- The male half of an alignment joint in a prosthetic leg. There is one above the knee and one at the ankle, so 3,000 a year.
- Datum: the flat seat it stands on, z = 0, on its axis.
- Receiver above: a spherical seat of 27.5 mm radius, centred at z = −18. Four M8 set screws bear at z = 14, on faces 15 mm apart that lean outward by 14° toward the top. The top may reach z = 18.
- Seat: aluminium, relieved by 0.3 mm inside 25 mm diameter, with a centring pocket 15 mm wide and 5.3 mm deep, chamfered by 0.5 mm at its mouth. The knee's seat has a 15.8 mm slot that starts 9 mm behind the axis.
- A 4 mm dowel stands 3 mm proud, 12 mm to one side.
- An M8 bolt of class 12.9 comes from below to z = 3.3, at 35 N m.
- Load: 180 N m of bending with 1,470 N down, at every hard step. Sweat; low mass.

Repeated bending decides this piece. The undercut faces narrow the post to 12.8 mm square. If that waist took the whole moment, it would see 180,000 / (12.8³ / 6) = 515 MPa. Titanium grade 5 yields above 800 MPa, but here its fatigue strength counts: about 500 MPa either way, with 900 MPa of tensile strength. A load that comes and goes swings 258 MPa about a mean of 258, and the root radii raise the swing by some 30%: 1.3 × 258 / 500 + 258 / 900 = 0.96, where 1 is the limit. So titanium only just carries that, at little more than half of steel's weight, and the waist needs a cyclic test.

Post and dome are one solid piece. The undercuts end in 3.2 mm radii and the corners in 2 mm coves. The M8 core hole stops below the waist.

The bolt pulls with 35 / (0.17 × 0.008) = 26 kN. On a full ring from 25 to 37.5 mm diameter, the seat starts to open at about 184 N m with the wearer's weight added. That is little above the load.

The slotted knee seat misses the load. Its bearing area is centred 3 mm ahead of the bolt, so when the braking of the bent knee lifts its front, it opens at 27.2 kN × 3.2 mm = 87 N m, about half the load. The bolt then takes part of every such step, and can work loose or break. So the knee head's designer is asked to raise the seat by 12 mm, on a roof 12 mm thick that closes the slot under the ring, and no knee joint is made before that. Under the full load the roof carries some 8,200 N across the slot, which bends it with 8,200 × 15.8 / 12 / (9.75 × 12² / 6) = 46 MPa, little for aluminium. The ring is then whole, and opens at about 184 N m less a little, because the roof gives: no more than level with the load. With 8 mm, a set screw of the double adapter would come within 0.3 mm of the damper's hood in the fully bent knee; 12 mm leaves 1.7 mm. The knee's bolt grows from 14 to 25 mm, and the double adapter's designer is asked to shorten it by 12 mm, so that the leg keeps its height, and to change the inner set screw at its lower end from 20 to 16 mm. The longer one stands proud, and would strike the hood when the rotator is turned and the knee fully bent; the shorter one leaves 1.7 mm there too. All this adds about 30 g. The pyramid itself fits the raised seat unchanged. Both seats still need a cyclic test.

A 14.96 mm spigot, 5 mm long, centres the piece, and a blind hole for the dowel squares it. Seat, spigot and thread are turned in one chucking, and the four faces are milled.

The model, in build123d:

```python
"""Pyramid. Solid and in one piece with its dome. The spigot centres it, the dowel squares it, and the bolt draws it down on its seat with 26 kN.
Heights here are from the centre of the dome's sphere, so the flat seat lies at z = 18."""

import math
from build123d import *

EDGE = 0.5  # usual chamfer
SLIP = 0.04  # running clearance, off the shaft
DOME_R = 27.5
DOME_FOOT_Z = 18
DOME_LAND_Z = 24
PYRAMID_TOP_Z = 36
PYRAMID_W = 17
PYRAMID_SLOPE = 14
PYRAMID_CORNER_D, PYRAMID_ROOT_R, PYRAMID_COVE_R, PYRAMID_SEAT_D = 21, 3.2, 2, 37.5
SPIGOT_D, SPIGOT_L, SPIGOT_FILLET, SPIGOT_THREAD_L = 15, 5, 0.8, 10.5
DOWEL_D, DOWEL_L, DOWEL_X, DOWEL_SUNK = 4, 8, 12, 5
COARSE = {1.6: 0.35, 2: 0.4, 2.5: 0.45, 3: 0.5, 4: 0.7, 5: 0.8, 6: 1, 8: 1.25, 10: 1.5}
DOWN = (Align.CENTER, Align.CENTER, Align.MAX)


def sin(angle):
    return math.sin(math.radians(angle))


def cos(angle):
    return math.cos(math.radians(angle))


def tan(angle):
    return math.tan(math.radians(angle))


def leg(hypotenuse, side):
    return math.sqrt(hypotenuse**2 - side**2)


def facing(at, way):
    """A plane at a point of a face, looking out of that face."""
    return Plane(at, z_dir=way)


def outline(points, plane=Plane.XZ):
    """A closed sketch. A third number is the radius of the arc that leads to that point, negative if it turns left."""
    with BuildSketch(plane) as sketch:
        with BuildLine():
            for a, b in zip(points, [*points[1:], points[0]]):
                RadiusArc(a[:2], b[:2], b[2]) if len(b) == 3 else Line(a[:2], b)
        make_face()
    return sketch.sketch


def land(d, z0, z1, start=0.0, end=0.0):
    """Half-section points of one diameter from z0 to z1, with a chamfer at either end (negative in a bore)."""
    r, way = d / 2, math.copysign(1, z1 - z0)
    first = [(r - start, z0), (r, z0 + way * abs(start))] if start else [(r, z0)]
    last = [(r, z1 - way * abs(end)), (r - end, z1)] if end else [(r, z1)]
    return first + last


def drill(planes, *steps):
    """Sinks a stepped hole, (diameter, depth) for each step, into the part at each plane."""
    for d, depth in steps:
        with Locations(*planes):
            Cylinder(d / 2, depth, align=DOWN, mode=Mode.SUBTRACT)


def tapped(d, depth, pitch=None, beyond=2.5):
    """The steps of a blind thread, with the core hole some pitches deeper."""
    pitch = pitch or COARSE[d]
    return (d, depth), (d - pitch, depth + beyond * pitch)


def dome(foot_z=DOME_FOOT_Z):
    """Half-section points of the spherical seat under a pyramid."""
    return [(leg(DOME_R, foot_z), foot_z), (leg(DOME_R, DOME_LAND_Z), DOME_LAND_Z, -DOME_R)]


def pyramid_post(foot_z=DOME_FOOT_Z):
    """Half-section points of a dome and the round post that its pyramid is cut from."""
    r, cove = PYRAMID_CORNER_D / 2, PYRAMID_COVE_R
    return [*dome(foot_z), (r + cove, DOME_LAND_Z), (r, DOME_LAND_Z + cove, cove), (r, PYRAMID_TOP_Z), (0, PYRAMID_TOP_Z)]


def pyramid_flank():
    """(x, z) down one face of a pyramid and round its root."""
    z = DOME_LAND_Z + PYRAMID_ROOT_R * (1 + sin(PYRAMID_SLOPE))
    x = PYRAMID_W / 2 - (PYRAMID_TOP_Z - z) * tan(PYRAMID_SLOPE)
    return [(PYRAMID_W / 2, PYRAMID_TOP_Z), (x, z), (x + PYRAMID_ROOT_R * cos(PYRAMID_SLOPE), DOME_LAND_Z, -PYRAMID_ROOT_R)]


def cut_pyramid_faces():
    for turn in range(0, 360, 90):
        undercut = outline([*pyramid_flank(), (PYRAMID_W, DOME_LAND_Z), (PYRAMID_W, PYRAMID_TOP_Z)], Plane.XZ.rotated((0, 0, turn)))
        extrude(undercut, PYRAMID_W, both=True, mode=Mode.SUBTRACT)


def dowel_hole(dome_z=0.0, way=1):
    return facing((DOWEL_X, 0, dome_z + DOME_FOOT_Z), (0, 0, way))


SPIGOT_Z, SPIGOT_THREAD, DOWEL_SOCKET = DOME_FOOT_Z - SPIGOT_L, tapped(8, SPIGOT_THREAD_L, beyond=1.6), (DOWEL_D + 0.1, DOWEL_L - DOWEL_SUNK + 0.5)


def pyramid_blank():
    r = (SPIGOT_D - SLIP) / 2
    with BuildPart() as blank:
        revolve(outline([(0, SPIGOT_Z), *land(2 * r, SPIGOT_Z, DOME_FOOT_Z - SPIGOT_FILLET, EDGE), (r + SPIGOT_FILLET, DOME_FOOT_Z, SPIGOT_FILLET),
                         (PYRAMID_SEAT_D / 2, DOME_FOOT_Z), *pyramid_post(DOME_FOOT_Z + 1)]), Axis.Z)
        drill([facing((0, 0, SPIGOT_Z), (0, 0, -1))], *SPIGOT_THREAD)
    return blank.part


with BuildPart() as pyramid:
    add(pyramid_blank())
    cut_pyramid_faces()
    drill([dowel_hole(way=-1)], DOWEL_SOCKET)

result = pyramid.part
```
